Design the load tray of a twin-wheel barrow that is emptied forwards. It must hold 150 litres or more, and carry 130 kg with a factor of 1.5, even when left full overnight.

Datum: ground, centreline, at the legs; y forward, z up. The floor rests on the frame at z 314, with M8 screws at (±147, -30) and (±95, 445). The rim lies on two cross tubes: 22 mm, axis at y -197, z 665, and 32 mm, axis at y 983, z 784. M8 screws pass through them at x ±104 and ±90. Tyres of 400 mm, centred at y 590, z 200, have inner faces at x ±238.

The barrow passes 800 mm doors and a 900 mm shelf. A 25 kg sack may rest on the rear edge. Sun, ammonia, daily hosing; no heavy presses. 2,000 a year.

Manure and hosing rule out bare steel, and 2,000 a year doesn't justify a huge injection mould. HDPE sheet, vacuum formed to a nominal 4 mm, needs only a one-sided tool; a UV-stabilised grade stands the sun.

Forming thins the wall wherever it stretches, so the sides lean 13.5 degrees, the upright corners have a 50 mm radius and the floor edge 30 mm. The front wall slopes at 44.5 degrees to let the load slide out. The floor is about 390 mm wide at its front and clears the tyres. The rim rises 6 degrees to lie on both tubes, and turns down into a 20 mm lip that stiffens it. It holds about 170 litres and is 685 mm wide.

The plain walls will bulge under loose fill. My cautious estimate of the lasting limit is 1,560 N against the 1,913 N asked, so that misses until an overnight proof load shows otherwise.

CAD program (FreeCAD, mm):

```python
"""Tray, drawn with its rim level. The origin is the top of the rear rim, on the centreline: y -225, z 677 from the brief's datum.
In the barrow the tray is turned about x there, so that its rim rises 6 degrees toward the front."""

import FreeCAD as App
import Part
from FreeCAD import Vector
from math import cos, radians, tan

LIP_SCREW_X = 90
FLOOR_Z = 314
CROSS_Y = -11
CROSS_SCREW_X, CROSS_SCREW_IN = 147, 19
BAR_Y = 445
BAR_SCREW_X = 95
HOOP_SCREW_X = 104
TRAY_L, TRAY_W, TRAY_WALL = 1240, 685, 4
RIM_Y, RIM_Z, RIM_RISE = -225, 677, 6
RIM_W, RIM_R, RIM_SCREW_IN = 46, 80, 27
LIP_H, LIP_R, LIP_DRAFT, FLANGE, FLANGE_R, MOUTH_R = 20, 9, 12, 4, 9, 10
SIDE_DRAFT, CORNER_R, FLOOR_R, FLOOR_REAR = 13.5, 50, 30, -62
FLOOR_FRONT = 470
HOLE = 9

UP = Vector(0, 0, 1)

TRAY = App.Placement(Vector(0, RIM_Y, RIM_Z), App.Rotation(Vector(1, 0, 0), RIM_RISE))
FLOOR_SCREWS = [Vector(s * x, y, FLOOR_Z + TRAY_WALL) for x, y in ((CROSS_SCREW_X, CROSS_Y - CROSS_SCREW_IN), (BAR_SCREW_X, BAR_Y)) for s in (1, -1)]
RIM_SCREWS = [Vector(s * x, y, 0) for x, y in ((HOOP_SCREW_X, RIM_SCREW_IN), (LIP_SCREW_X, TRAY_L - RIM_SCREW_IN)) for s in (1, -1)]


def tray_hollow(t):
    """The room between the tray's walls, t in from their outside."""
    x = -TRAY_W / 2
    floor = [TRAY.inverse().multVec(Vector(x, y, FLOOR_Z)) for y in (FLOOR_REAR, FLOOR_FRONT)]
    mouth = [Vector(x, y, -TRAY_WALL) for y in (RIM_W, TRAY_L - RIM_W)]
    above = [m + (m - f) * 0.2 for m, f in zip(mouth, floor)]
    profile = Part.Face(Part.makePolygon([above[0], *floor, above[1], above[0]]))
    if t:
        profile = profile.makeOffset2D(-t, join=2)

    def half_width(z):
        draft = radians(SIDE_DRAFT)
        return TRAY_W / 2 - RIM_W + (z + TRAY_WALL) * tan(draft) - t / cos(draft)

    low, high = half_width(-RIM_Z), half_width(RIM_Z)
    corners = [(-low, -RIM_Z), (low, -RIM_Z), (high, RIM_Z), (-high, RIM_Z), (-low, -RIM_Z)]
    sides = Part.Face(Part.makePolygon([Vector(x, -TRAY_L, z) for x, z in corners])).extrude(Vector(0, 3 * TRAY_L, 0))

    hollow = profile.extrude(Vector(TRAY_W, 0, 0)).common(sides)
    hollow = hollow.makeFillet(CORNER_R - t, [e for e in hollow.Edges if e.BoundBox.ZLength > 200])
    bottom = min(hollow.Faces, key=lambda f: f.CenterOfMass.z)
    return hollow.makeFillet(FLOOR_R - t, bottom.Edges)


def tray_lip(inset, z):
    """The drafted block inside the lip, its foot at height z and inset from the tray's outline."""
    height = LIP_H - TRAY_WALL
    r_low = RIM_R - inset
    r_high = r_low - height * tan(radians(LIP_DRAFT))
    x, y, mid = TRAY_W / 2 - RIM_R, TRAY_L / 2 - RIM_R, TRAY_L / 2

    def section(half):
        low, high = half + r_low, half + r_high
        return [(-low, z), (low, z), (high, z + height), (-high, z + height), (-low, z)]

    along = Part.Face(Part.makePolygon([Vector(u, mid - y, v) for u, v in section(x)])).extrude(Vector(0, 2 * y, 0))
    across = Part.Face(Part.makePolygon([Vector(-x, mid + u, v) for u, v in section(y)])).extrude(Vector(2 * x, 0, 0))
    corners = []
    for i, (cx, cy) in enumerate(((x, y), (-x, y), (-x, -y), (x, -y))):
        centre = Vector(cx, mid + cy, z)
        corner = Part.makeCone(r_low, r_high, height, centre, UP, 90)
        corner.rotate(centre, UP, 90 * i)
        corners.append(corner)
    return along.multiFuse([across, *corners]).removeSplitter()


def opening(shape, z):
    """The edges of the inner wire of the level face at height z."""
    face = next(f for f in shape.Faces if f.BoundBox.ZLength < 0.1 and abs(f.CenterOfMass.z - z) < 0.1)
    return min(face.Wires, key=lambda w: w.BoundBox.DiagonalLength).Edges


def tray_form(t):
    """All that lies below the tray's skin, t above its underside: trim flange, lip, rim and hollow."""
    inset = FLANGE + TRAY_WALL - t * tan(radians(45 - LIP_DRAFT / 2))
    base, top = t - LIP_H, t - TRAY_WALL
    lip = tray_lip(inset, base)
    lip = lip.makeFillet(LIP_R + t, [e for e in lip.Edges if e.BoundBox.ZMin > top - 1])
    depth = RIM_Z - FLOOR_Z + RIM_R
    block = Part.makeBox(
        TRAY_W + 2 * RIM_W, TRAY_L + 2 * RIM_W, depth, Vector(-TRAY_W / 2 - RIM_W, -RIM_W, base - depth)
    )
    body = lip.fuse(block)
    body = body.makeFillet(FLANGE_R - t, opening(body, base))
    body = body.cut(tray_hollow(t))
    return body.makeFillet(MOUTH_R + t, opening(body, top))


def screw_hole(point, axis):
    """A screw's hole, centred on the point."""
    return Part.makeCylinder(HOLE / 2, 3 * TRAY_WALL, point - axis * (1.5 * TRAY_WALL), axis)


top, under = tray_form(TRAY_WALL), tray_form(0)
to_tray = TRAY.inverse()
screws = [screw_hole(p, UP) for p in RIM_SCREWS]
screws += [screw_hole(to_tray.multVec(p), to_tray.Rotation.multVec(UP)) for p in FLOOR_SCREWS]

outline = Part.makeBox(TRAY_W, TRAY_L, 2 * RIM_Z, Vector(-TRAY_W / 2, 0, -RIM_Z))
outline = outline.makeFillet(RIM_R, [e for e in outline.Edges if e.BoundBox.ZLength > RIM_Z])

result = outline.common(top).cut(under).cut(screws)
Part.show(result)
```
